When someone hauls an underwater vehicle in by its tether, the pull must go into the frame and not into the cable seal. This part spans the frame and holds the tether's grip.
- Fits between two side plates 116 mm apart. At each end two M3 screws enter from outside, 8 mm apart along the line of pull.
- The grip is drawn on by two M3 bolts, 13 mm apart across the vehicle and centred; its jaw will be made to fit this part.
- The tether's slack is tied down 40 mm to either side of the middle, with ties through holes 8 mm apart.
- Pull: 100 N in use. It must also survive the tether breaking at 1.5 kN along the line of pull.
- Sea water. 500 a year.

The breaking load decides. As a beam held at its ends, the bar sees 1,500 x 116 / 4 = 43.5 N m. A 15 x 6 mm flat with its 15 mm side along the pull has a section modulus of 223 mm³ at a bolt hole, so 195 MPa, below the 240 MPa yield of 6061-T6. Turned the other way, its modulus is at most 90 mm³, and it would bend.

That is a stock section, so the part is only sawn to 116 mm, drilled and tapped in a jig, and anodised. The end threads are 9 mm deep, in the middle of the 6 mm thickness. Two screws at each end also stop the bar from turning under the grip. The grip's bolts have threads right through, on the centreline, where a hole costs almost no bending strength. Four plain 3 mm holes take the ties.

The model, in OpenSCAD:

```openscad
// Tether bar. Flat bar along z, with x along the tether

$fn = 96;
eps = 0.01;

plate_x = 58;
tie_pitch = 8;
tie_hole_d = 3;
bar_size = [15, 6];
bar_screws = 8;
bar_screw_hole_d = 3;
bar_thread = 9;
tether_loop = 40;  // the tether's slack is tied to the bar this far beside the grip
grip_bolts = 13;
grip_hole_d = 3;
sides = [1, -1];
bar_tie_holes = [for (side = sides, k = sides) side * tether_loop + k * tie_pitch / 2];

// Hole through the bar's thickness, at height z
module cross_hole(d, z) {
    translate([0, 0, z])
        rotate([90, 0, 0])
            cylinder(d = d, h = bar_size[1] + 2 * eps, center = true);
}

// Blind screw holes in the top end
module end_holes() {
    for (side = sides)
        translate([side * bar_screws / 2, 0, plate_x - bar_thread])
            cylinder(d = bar_screw_hole_d, h = bar_thread + eps);
}

difference() {
    cube([bar_size[0], bar_size[1], 2 * plate_x], center = true);

    end_holes();
    mirror([0, 0, 1]) end_holes();

    for (side = sides)
        cross_hole(grip_hole_d, side * grip_bolts / 2);

    for (z = bar_tie_holes)
        cross_hole(tie_hole_d, z);
}
```
